- Keeps a lithium pack from being struck when a 1.7 kg robot falls on its chest. Allow for a 2 J point blow.
- Datum: the pack's middle, projected on the flat frame behind it; x to the robot's left, z up.
- Pack: 88 wide, 36 high, 14 deep, on a 1 mm pad. It may be 1 mm oversize and swell by 1.4 mm. Soft foam may wrap the last 10 mm at each end, but not touch the rest of its face.
- Frame: M2 nuts at (±41.5, 25) and (11, -25). Screw heads 3.5 mm across and 1.3 mm high stand on it at (±48.5, 3.5), (±6, 23.5) and (±32, -24).
- Pack leads go down and back through a grommet at (-11.3, -24), with a rim of 21 × 13.
- A chest plate lies in front, its inner face 20 mm from the frame; the guard should back it up. It stands on 4 mm posts at (±36, 30) and (0, -30.5).
- A thin slit in that plate shows the guard, which should look dark.
- Yearly need: 1,000.

A blow must reach the frame without passing through the pack. The guard is an open box whose long top and bottom walls stand on the frame.

Inside it is 92 × 40 mm, 2 mm clear round the pack's edges, and 18.3 mm deep: 1 for the pad, 14 for the pack and 3.3 free. Swelling leaves 1.9 mm, which is the dent I expect; a pack that is also oversize leaves only 0.9 and would be struck, 1 mm short. Before the guard is made, the box, the chest plate's posts and sides, and the end foam must all become 2 mm deeper, together, which leaves that pack 2.9. This moves the plate from the brief's 20 mm to 22, so the lead engineer must decide it. Until then the model below keeps the 18.3 mm box, and the miss stands. The blow needs a test. I use 1.5 mm 5052-H32 aluminium. The outer face comes 19.8 mm from the frame, so the chest plate meets it after 0.2 mm.

Short end tabs back the foam at the pack's ends. Three small feet turn outward, where a screwdriver reaches them past the box. A notch 23 mm wide and 12 mm deep in the lower wall passes the leads and the grommet's rim.

The blank is laser cut and bent on a press brake. The feet have only 5 mm of flat, but measure 8 mm over the bend, and an 8 mm V-die needs about 6. Their holes end 0.8 mm from the bend and would be pulled oval, so they are drilled after bending. Black powder coat keeps it dark behind the slit.

The model, in CadQuery:

```python
"""Battery guard, in the robot's coordinates: the brief's datum is at (0, -21.9, 51.5), x and z run as in the brief, and the chest plate is toward -Y."""

import math

import cadquery as cq

T = 1.5  # load-bearing sheet; every inside bend radius is one thickness
FIT = 0.15  # play between each of the robot's two frames and the servos held between them
M2_CLEAR = 2.4
RELIEF = T  # beside a bend that ends inside its blank
SERVO_H = 40.5
SERVO_FACE = SERVO_H / 2
CASE_IN = SERVO_FACE + FIT  # half the gap between the two frames
FRAME_Y = CASE_IN + T  # outer faces of the two frames
FRONT_GROMMET = (-11.3, 27.5)
BATTERY = (88, 14, 36)
BATTERY_Z = 51.5
BATTERY_PAD = (90, 1, 35)  # foam between the pack and the plain face of the front frame
BATTERY_PLAY, SWELL = 2, 3.3  # room round the pack's edges, and in front of it: it may swell by 1.4 and be 1 over size
GUARD = (BATTERY[0] + 2 * BATTERY_PLAY, BATTERY_PAD[1] + BATTERY[1] + SWELL, BATTERY[2] + 2 * BATTERY_PLAY)  # inside; the guard backs the chest and stands on the front frame
GUARD_END, GUARD_NOTCH, GUARD_FOOT = (30, 12), (23, 12), (6, 5)  # wide and long: its end tabs, the notch for the pack's leads, and its feet
GUARD_SCREW_X, GUARD_SCREW_Z = {1: (-41.5, 41.5), -1: (11,)}, 25  # over and under the pack; from the pack's middle

GUARD_Y = FRAME_Y + GUARD[1] + T  # its outer face, 0.2 behind the chest


def block(x, y, z, start):
    """A block centred on the pack in x and z, reaching y toward the frame from the given depth in the guard."""
    return cq.Workplane(origin=(0, start - GUARD_Y, BATTERY_Z)).box(x, y, z, centered=(True, False, True))


flat, (foot_w, foot_l) = GUARD[0] / 2 - T, GUARD_FOOT
root = -FRAME_Y - 2 * T  # where the feet bend out of the walls

# web with the walls over and under the pack
guard = (
    block(2 * flat, GUARD[1] + T, GUARD[2] + 2 * T, 0)
    .edges("|X and <Y").fillet(2 * T)
    .cut(block(2 * flat, GUARD[1], GUARD[2], T).edges("|X and <Y").fillet(T))
)

# end tabs
ends = (
    block(GUARD[0] + 2 * T, GUARD_END[1] + 2 * T, GUARD_END[0], 0)
    .edges("|Z and <Y").fillet(2 * T)
    .cut(block(GUARD[0], GUARD_END[1] + T, GUARD_END[0], T).edges("|Z and <Y").fillet(T))
    .edges("|X and >Y").fillet(2)
)
guard = guard.union(ends)

# notch for the pack's leads
notch = (
    cq.Workplane(origin=(FRONT_GROMMET[0], -FRAME_Y, BATTERY_Z - GUARD[2] / 2))
    .box(GUARD_NOTCH[0], 2 * GUARD_NOTCH[1], GUARD[2])
    .edges("|Z").fillet(3)
)
guard = guard.cut(notch)

# one foot, over the middle of the pack
k = math.sqrt(0.5)
foot = (
    cq.Workplane("YZ", origin=(0, root, GUARD[2] / 2 + 2 * T))
    .moveTo(0, -2 * T)
    .threePointArc((2 * T * k, -2 * T * k), (2 * T, 0))
    .lineTo(2 * T, foot_l)
    .lineTo(T, foot_l)
    .lineTo(T, 0)
    .threePointArc((T * k, -T * k), (0, -T))
    .close()
    .extrude(foot_w / 2, both=True)
    .edges("|Y and >Z").fillet(1)
)
# drilled after bending: the hole ends 0.8 from the bend
foot = foot.cut(cq.Workplane("XZ", origin=(0, -FRAME_Y, GUARD_SCREW_Z)).circle(M2_CLEAR / 2).extrude(2 * T))

for side, feet in GUARD_SCREW_X.items():
    middle = cq.Workplane("XY", origin=(0, 0, BATTERY_Z))
    depth = side * GUARD[2]
    for x in feet:
        gap = middle.center(x, -FRAME_Y).rect(foot_w + 2 * RELIEF, 4 * T).extrude(depth)
        guard = guard.cut(gap)
        for relief_x in (x - (foot_w + RELIEF) / 2, x + (foot_w + RELIEF) / 2):
            if abs(relief_x) < flat:  # a foot at the wall's end needs relief on one side only
                guard = guard.cut(middle.center(relief_x, root).circle(RELIEF / 2).extrude(depth))
        placed = foot if side > 0 else foot.rotate((0, 0, 0), (0, 1, 0), 180)
        guard = guard.union(placed.translate((x, 0, BATTERY_Z)))

result = guard
```
